The lid of a nitriding furnace is insulated by a round can filled with six equal layers, 300 deep in all. Please design the top layer. The can's lower end sees up to 650 °C; its top must stay cool.

The lid's axis is the datum. The can is 1,054 inside. A 60.3 tube runs down the axis. Four pipes of 21.3 pass through at x, y = (0, −420), (0, 420), (483, 103) and (−290, 300).

The layer's upper face touches a flat seat in the middle of the lid. Four stiffening ribs, 10 thick, reach 23 below that face. They run radially from 60 off the axis to the can's wall, at 30.3° to either side of the x axis, in both directions. Layers are pushed in from below. Forty lids are built a year.

Ceramic fibre board stands the heat, holds its own shape and cuts with a router, so there is no mould to pay for.

The disc is 50 thick, a sixth of the depth, and 1,053 across, which leaves 0.5 all round for pushing it up the can. The holes are 60.5 and 21.5, only 0.2 over the tubes, so little heat leaks past them.

The ribs lie in two straight lines through the axis, so two grooves clear all four. Each runs right across the disc, and the cutter enters and leaves at the edge. They are 20 wide and 25 deep: 5 to spare on each side of a rib and 2 below it. Half the thickness remains under them.

The thinnest places are at the middle hole, on the x axis to either side: there the grooves leave two points of board, 11.5 wide at the tip and 25 high. Outside the pipe hole at (483, 103), 22 of board is left. All three need care in handling.

CAD program (CadQuery, mm):

```python
"""Plug top board."""

import cadquery as cq

PLUG_R = 530
PLUG_T = 3
PLUG_LAYER_T = 50
SHAFT_TUBE_D = 60.3
RIB_GROOVE = (20, 25)
PLUG_BOARD_R = PLUG_R - PLUG_T - 0.5
STACK_YS, LID_PROBE_AT, GAS_AT = (-420, 420), (483, 103), (-290, 300)
PORTS = [*[(0, y) for y in STACK_YS], LID_PROBE_AT]
PORT_HOLE = 21.5
HANGER_X = 300
HANGER_Y = 175
HANGERS = [(i * HANGER_X, j * HANGER_Y) for i in (-1, 1) for j in (-1, 1)]
UP = (0, 0, 1)

LID_HOLES = [*PORTS, GAS_AT]


def plug_disc(r, t, hole=PORT_HOLE):
    return (
        cq.Workplane("XY")
        .circle(r)
        .circle((SHAFT_TUBE_D + 0.2) / 2)
        .pushPoints(LID_HOLES)
        .circle(hole / 2)
        .extrude(t)
    )


def make_plug_board():
    return plug_disc(PLUG_BOARD_R, PLUG_LAYER_T)


result = make_plug_board()
for x, y in HANGERS[:2]:
    groove = (
        cq.Workplane(cq.Plane((0, 0, PLUG_LAYER_T), (x, y, 0), UP))
        .rect(2 * PLUG_R, RIB_GROOVE[0])
        .extrude(-RIB_GROOVE[1])
    )
    result = result.cut(groove)
```
